This door closes the battery bay in the belly of a floor robot and carries the pack. Zero is the centre of the opening, at the belly's outer face; heights go up into the robot.

The opening is 69.2 mm along the robot and 76.8 across, with corners of 3. In the middle of each side edge a round-ended recess, 9.6 wide, reaches out to 49.8 from the centre. Its ceiling is 4.5 up and holds a pilot for a 2.6 x 8 tapping screw, 45 mm from the centre. The screw's head is 4.9 across and 2.2 high. The pack's underside lies at 2.0.

The pack's weight of 2 N, its padding and knocks add up to 10 N on the door. Nothing may stand out more than 1 mm below the belly, which passes over sills. Owners change the pack with a screwdriver. 100,000 a year.

The door must be flush outside and can be only 2 mm thick under the pack. I make it a flat ABS plate, 68.6 by 76.2 mm, which leaves 0.3 mm of gap all round. Its edges have 1 degree of draft and guide it into the opening.

Two lugs, 9 mm wide, run out into the side recesses and rise 4.5 mm to seat on their ceilings. They set the door's height, so tightening the screws doesn't press on the pack. A slot 5.4 mm wide and 2.5 deep sinks each head below the surface and leaves 2 mm of plastic under it.

Taken as a beam 90 mm long between the screws, the plate sees 10 x 90 / 8 = 113 N mm. With a section modulus of 68.6 x 2² / 6 = 46 mm³, that is 2.5 MPa. It bows by just under 1 mm at the full load, and by 0.2 mm under the pack's weight alone. That barely keeps the limit and is to be tested, but there is no room for ribs.

The weakest section isn't in the middle but where each lug's round end runs into the plate's edge, 38.1 mm from the centre. The joint there is only 4.9 mm wide and 2 thick. Half the load, 5 N, on a lever of 45 - 38.1 = 6.9 mm gives 35 N mm. With a section modulus of 4.9 x 2² / 6 = 3.3 mm³, that is 11 MPa, about a quarter of the 40 MPa at which ABS yields.

The model, in build123d:

```python
"""Battery door, drawn where it sits in the robot: the brief's zero is at x = -51, y = 0, z = 16; x runs along the robot and z up."""

from math import acos, atan2, cos, degrees, hypot, radians, sin, tan
from build123d import *

WALL = 2
DRAFT = 1
CLEAR = 2.9
BELLY = 16
FLOOR = BELLY + WALL
POST_BORE = 5.4
BAY_X = (-85.6, -16.4)
BAY_Y = 38.4
DOOR_GAP, DOOR_EAR_W = 0.3, 9.6
BAY_MID = sum(BAY_X) / 2
DOOR_SCREWS, DOOR_EAR_TOP = [(BAY_MID, -45), (BAY_MID, 45)], 20.5


def polar(r, way, start=(0, 0)):
    return (start[0] + r * cos(radians(way)), start[1] + r * sin(radians(way)))


def heading(a, b):
    return degrees(atan2(b[1] - a[1], b[0] - a[0]))


def apart(a, b):
    return hypot(b[0] - a[0], b[1] - a[1])


def lean(height, draft=DRAFT):
    return height * tan(radians(draft))


def outline(points, r=0):
    """A polygon; a third number at a corner, or r, rounds it."""
    anticlockwise = sum(a[0] * b[1] - a[1] * b[0] for a, b in zip(points, points[1:] + points[:1])) > 0
    with BuildSketch() as s:
        Polygon(*[p[:2] for p in points[::1 if anticlockwise else -1]], align=None)
        for p in points:
            if radius := (p[2] if len(p) > 2 else r):
                fillet(s.vertices().sort_by_distance((*p[:2], 0))[0], radius)
    return s.sketch


def rect(x0, x1, y0, y1, r=0):
    with BuildSketch() as s:
        with Locations(((x0 + x1) / 2, (y0 + y1) / 2)):
            RectangleRounded(abs(x1 - x0), abs(y1 - y0), r) if r else Rectangle(abs(x1 - x0), abs(y1 - y0))
    return s.sketch


def hull(*circles):
    """A band drawn round circles (x, y, r), which are listed anticlockwise."""
    pairs = list(zip(circles, circles[1:] + circles[:1]))
    ways = [heading(a, b) - degrees(acos((a[2] - b[2]) / apart(a, b))) for a, b in pairs]
    with BuildSketch() as s:
        with BuildLine():
            for (a, b), way, then in zip(pairs, ways, ways[1:] + ways[:1]):
                Line(polar(a[2], way, a), polar(b[2], way, b))
                ThreePointArc(*[polar(b[2], way + (then - way) % 360 * k / 2, b) for k in range(3)])
        make_face()
    return s.sketch


def bar(a, b, w):
    return hull((*a, w / 2), (*b, w / 2))


def bay_outline(inset):
    return rect(BAY_X[0] + inset, BAY_X[1] - inset, inset - BAY_Y, BAY_Y - inset, 3 - inset)


def pad(sketch, z0, z1, draft=DRAFT, at=Location(), mode=Mode.ADD, r=0):
    """Extrudes a sketch from z0 to z1, narrowing by the draft, at one place or several; r rounds the edges at z1."""
    faces = [f for s in (sketch if isinstance(sketch, list) else [sketch]) for f in s.faces()]
    solids = extrude(faces, amount=abs(z1 - z0), dir=(0, 0, 1), taper=draft, clean=False, mode=Mode.PRIVATE).solids()
    solids = [s.fillet(r, s.faces().sort_by(Axis.Z)[-1].edges()) if r else s for s in solids]
    solids = [s.mirror(Plane.XY) if z1 < z0 else s for s in solids]
    add([place * Pos(0, 0, z0) * s for place in (at if isinstance(at, list) else [at]) for s in solids], mode=mode)


def pocket(sketch, mouth, floor, draft=DRAFT, at=Location(), r=0):
    pad(sketch, mouth, floor, draft, at, Mode.SUBTRACT, r)


def spun(profile, at=Location(), mode=Mode.ADD):
    """Revolves corners (radius, z, rounding) about z."""
    solid = revolve(Plane.XZ * outline(profile), Axis.Z, mode=Mode.PRIVATE).solid()
    add([place * solid for place in (at if isinstance(at, list) else [at])], mode=mode)


def holes(points, mouth, end, d, lead=0.3, draft=0):
    """Cored holes with a lead-in at the mouth, where they are d across."""
    chamfered = [(d / 2 + lead, mouth), (d / 2, mouth + (lead if end > mouth else -lead))] if lead else [(d / 2, mouth)]
    spun([(0, mouth), *chamfered, (d / 2 - lean(abs(end - mouth), draft), end), (0, end)], [Pos(x, y) for x, y in points], Mode.SUBTRACT)


def door_ears(width):
    return [bar((x, y), (x, y * 0.93), width) for x, y in DOOR_SCREWS]


with BuildPart() as p:
    pad(bay_outline(DOOR_GAP), BELLY, FLOOR)
    pad(door_ears(DOOR_EAR_W - 2 * DOOR_GAP), BELLY, DOOR_EAR_TOP)
    pocket(door_ears(POST_BORE), BELLY, DOOR_EAR_TOP - WALL)
    holes(DOOR_SCREWS, DOOR_EAR_TOP, BELLY, CLEAR, 0)

result = p.part
```
